This shaft carries a sample turntable and takes its drive from a belt pulley. Heights run upward from the shaft's lower end.

- Two 6004 bearings (20 bore, inner ring shoulder 27) at 40 to 52 and 103 to 115, with a loose spacer between their inner rings.
- Pulley, bore 20, from 18 to 40, against the lower bearing. It takes a 6 x 6 x 14 parallel key centred at 28.
- Two M16x1 nuts, 8 high each, under the pulley, clamp the whole stack.
- The platter's underside rests at 129. It has a 20 mm centre bore 6 deep, four M5 screws on radius 20 at 45°, and a 4 mm dowel on radius 20 at 0°.
- Torque 2 N m, peak 6; about 4.5 kg rests on it. Up to 20°/s, either way.
- Indoor laboratory, occasional reagent splashes.
- Make 250 a year.

One clamped stack sets the shape: shoulder, bearing, spacer, bearing, pulley, nuts. Everything slides on from below, so the diameters grow up to the flange: M16x1 thread, 20 mm journal, 26 mm shoulder, 54 mm flange. The 26 mm shoulder stays inside the inner ring's 27 mm, so it never rubs on the outer ring.

I turn it in one piece from stainless 303, which cuts freely and needs no coating on its fits. A separate flange would save bar, but add a joint that could run out.

The flange is 6 mm thick, threaded for the M5 screws, with a pressed dowel for the platter's angle. A 5 mm long pilot centres the platter and stays below its top.

Peak torque puts 6 N m / 10 mm = 600 N on the key. On 8 mm of straight flank, 3 mm deep, that is 25 MPa. A relief groove behind the thread lets the nuts run right up to the pulley.

The model, in FreeCAD:

```python
"""Spindle. Its origin is the threaded end."""

import math
import FreeCAD as App
import Part
from FreeCAD import Vector


def polar(radius, angle, z=0):
    return Vector(radius * math.cos(math.radians(angle)), radius * math.sin(math.radians(angle)), z)


def ring_of(radius, count, first=0, z=0):
    return [polar(radius, first + k * 360 / count, z) for k in range(count)]


def at_height(places, z):
    return [Vector(p.x, p.y, z) for p in places]


UP = Vector(0, 0, 1)
LEAD_IN = 0.5
DOWEL_PRESS = 0.03
PIN_D = 4  # The platter's dowel
FOOT_H = 5
PLATE_T = 2
FLOOR_Z = FOOT_H + PLATE_T
HUB_FACE = 44
SPINDLE_D = 20
BEARING_W = 12
BEARING_SPAN = 63
PULLEY_Z = 30
KEY_W = 6
KEY_L = 14
KEY_Z = 39
KEY_SEAT = 6.5
SPINDLE_END, SPINDLE_THREAD, SPINDLE_FLANGE = 11, 16, (54, 6)  # M16x1
PLATTER_Z = 137
PLATTER_H = 9
PLATTER_T = 6
PLATTER_TOP = PLATTER_Z + PLATTER_H
PLATTER_SCREWS, PLATTER_DOWEL = ring_of(20, 4, 45), polar(20, 0)


def drill(shape, places, way, d, depth):
    """Holes from places on a face that looks that way."""
    return shape.cut([Part.makeCylinder(d / 2, depth, p, -way) for p in places])


def countersink(shape, places, way, d, hole):
    return shape.cut([Part.makeCone(d / 2, hole / 2, (d - hole) / 2, p, -way) for p in places])


def seat(shape, places, way, d, depth):
    """Fitting bores with a lead-in."""
    shape = drill(shape, places, way, d, depth)
    return countersink(shape, places, way, d + 2 * LEAD_IN, d)


BEARING_STOP = HUB_FACE + BEARING_SPAN + BEARING_W

r, flange_r = SPINDLE_D / 2, SPINDLE_FLANGE[0] / 2
journal, shoulder = PULLEY_Z - SPINDLE_END, FLOOR_Z + BEARING_STOP - SPINDLE_END
flange = PLATTER_TOP - PLATTER_T - SPINDLE_END
flange_under = flange - SPINDLE_FLANGE[1]
thread_r = SPINDLE_THREAD / 2
pilot_r = r - 0.02
fillet = 1

# Half section, from the fillet under the flange round to its other end
outline = Part.makePolygon([Vector(x, 0, z) for x, z in [
    (r + 3 + fillet, flange_under),
    (flange_r - LEAD_IN, flange_under),
    (flange_r, flange_under + LEAD_IN),
    (flange_r, flange - LEAD_IN),
    (flange_r - LEAD_IN, flange),
    (pilot_r, flange),
    (pilot_r, flange + 5 - LEAD_IN),
    (pilot_r - LEAD_IN, flange + 5),
    (0, flange + 5),
    (0, 0),
    (thread_r - 0.8, 0),
    (thread_r, 0.8),
    (thread_r, journal - 2),
    (thread_r - 0.8, journal - 2),
    (thread_r - 0.8, journal),
    (r - LEAD_IN, journal),
    (r, journal + LEAD_IN),
    (r, shoulder),
    (r + 3, shoulder),
    (r + 3, flange_under - fillet),
]])
reach = fillet * (1 - math.sqrt(0.5))
corner = Part.Arc(
    Vector(r + 3, 0, flange_under - fillet),
    Vector(r + 3 + reach, 0, flange_under - reach),
    Vector(r + 3 + fillet, 0, flange_under),
).toShape()
section = Part.Face(Part.Wire(outline.Edges + [corner]))
spindle = section.revolve(Vector(0, 0, 0), UP, 360)

# Key seat
key_z = KEY_Z - SPINDLE_END
w = KEY_W / 2
low, high = key_z - KEY_L / 2 + w, key_z + KEY_L / 2 - w
slot = Part.Wire([
    Part.LineSegment(Vector(KEY_SEAT, w, low), Vector(KEY_SEAT, w, high)).toShape(),
    Part.Arc(Vector(KEY_SEAT, w, high), Vector(KEY_SEAT, 0, high + w), Vector(KEY_SEAT, -w, high)).toShape(),
    Part.LineSegment(Vector(KEY_SEAT, -w, high), Vector(KEY_SEAT, -w, low)).toShape(),
    Part.Arc(Vector(KEY_SEAT, -w, low), Vector(KEY_SEAT, 0, low - w), Vector(KEY_SEAT, w, low)).toShape(),
])
spindle = spindle.cut(Part.Face(slot).extrude(Vector(r, 0, 0)))

spindle = drill(spindle, at_height(PLATTER_SCREWS, flange), UP, 5, SPINDLE_FLANGE[1])
spindle = seat(spindle, at_height([PLATTER_DOWEL], flange), UP, PIN_D - DOWEL_PRESS, SPINDLE_FLANGE[1])

result = spindle
Part.show(result)
```
